Every gripper on this robot bolts to this part, which sits on the output of the last reducer.

- Front: ISO 9409-1-31.5-4-M5, with a 40 mm outer pilot, a 20 mm centre recess, four M5 on 31.5 mm and a 5 mm pin on the same circle. A gripper's spigot enters the recess by up to 4 mm.
- Rear, 10 mm behind the front face: the reducer's output, 31 mm across and standing 2 mm out of its case. It has six M3 threads on 13.5 mm. A 3 mm pin at a radius of 12.5 mm, opposite the tool pin, sets the angle.
- A fixed ring of 41 mm bore surrounds the part.
- Loads: 140 N across the face, from a payload centred 95 mm ahead of it, 7 N·m of twist in use, 23 N·m at peak.
- Grippers are changed often.
- 1,000 robots a year.

The standard fixes the front, so what remains is how to hold the part within 10 mm. The reducer's threads lie on a small circle inside the 20 mm recess. I make the recess 7 mm deep and put the screws at its bottom. Their heads take 3 mm, and 4 mm stay free for a gripper's spigot. The web under the heads is 3 mm.

At 3 kN each the six screws grip 6 × 3,000 × 0.15 × 0.00675 = 18 N·m. That covers the 7 N·m in use, and the 3 mm pin takes the other 5 N·m of the peak, about 400 N. It sits in the thick rim, where there is metal for it.

The payload also tips the flange on its seat, by 140 × 0.105 = 14.7 N·m. Even if the screws' 18 kN pressed only within the 19 mm across their heads, the joint would open at 18,000 × 0.0095 / 4 = 43 N·m, so it stays shut.

A 1.5 mm lip at the rear centres the flange on the 31 mm output. C45 is chosen for the M5 threads, which would wear in aluminium as grippers are changed. These threads run right through to the reducer's output, 10 mm in. A screw that reaches it pushes the flange off its seat and leaves the gripper loose, so the robot's manual must limit a gripper's screws to 9 mm of entry. The part is turned, then drilled and reamed.

CAD program (CadQuery, mm):

```python
"""Tool flange. z = 0 is its seat on the reducer's output; the front face is at z = 10, and the lip reaches back to z = -1.5."""

import math
import cadquery as cq

HAND_LENGTH = 80
CLEAR = {3: 3.4, 4: 4.5, 5: 5.5, 6: 6.6, 8: 9.0}
PILOT_PLAY = 0.03
POINT = math.tan(math.radians(20)) / 2  # a drill's point, by the diameter
EDGE = 0.3
LIP = 1.5

GEAR_J6_LENGTH, GEAR_J6_OUT_D, GEAR_J6_SPIGOT = 31.5, 31, 8
NOSE_X = 46.5
J6_FACE = NOSE_X - GEAR_J6_SPIGOT
FLANGE_THICK, FLANGE_RECESS, FLANGE_PCD = HAND_LENGTH - J6_FACE - GEAR_J6_LENGTH, 7, 31.5


def reamed(d, depth):
    """A reamed hole that opens upwards at z = 0, with its drilled hole 1 deeper."""
    core = d - 0.1
    return (
        cq.Workplane("XZ")
        .polyline([
            (0, 1),
            (d / 2, 1),
            (d / 2, -depth),
            (core / 2, -depth),
            (core / 2, -depth - 1),
            (0, -depth - 1 - core * POINT),
        ])
        .close()
        .revolve(360, (0, 0, 0), (0, 1, 0))
    )


# turned body: the lip round the reducer's output, and the recess for the screw heads
body = (
    cq.Workplane("XY", origin=(0, 0, -LIP))
    .circle((40 - PILOT_PLAY) / 2)
    .extrude(FLANGE_THICK + LIP)
    .faces("<Z").workplane()
    .circle((GEAR_J6_OUT_D + PILOT_PLAY) / 2)
    .cutBlind(-LIP)
    .faces(">Z").workplane()
    .circle(20 / 2)
    .cutBlind(-FLANGE_RECESS)
    .faces("<Z or >Z").edges()
    .chamfer(EDGE)
)

# output screws
body = (
    body.faces(">Z").workplane(origin=(0, 0, FLANGE_THICK))
    .polarArray(13.5 / 2, 0, 360, 6)
    .hole(CLEAR[3])
)

# tool screws
body = (
    body.faces(">Z").workplane(origin=(0, 0, FLANGE_THICK))
    .polarArray(FLANGE_PCD / 2, 45, 360, 4)
    .hole(5)
)

# tool pin
body = body.cut(reamed(5, 5.5).translate((0, FLANGE_PCD / 2, FLANGE_THICK)))

# output dowel
body = body.cut(reamed(3, 8 / 2).rotate((0, 0, 0), (1, 0, 0), 180).translate((0, -12.5, 0)))

result = body
```
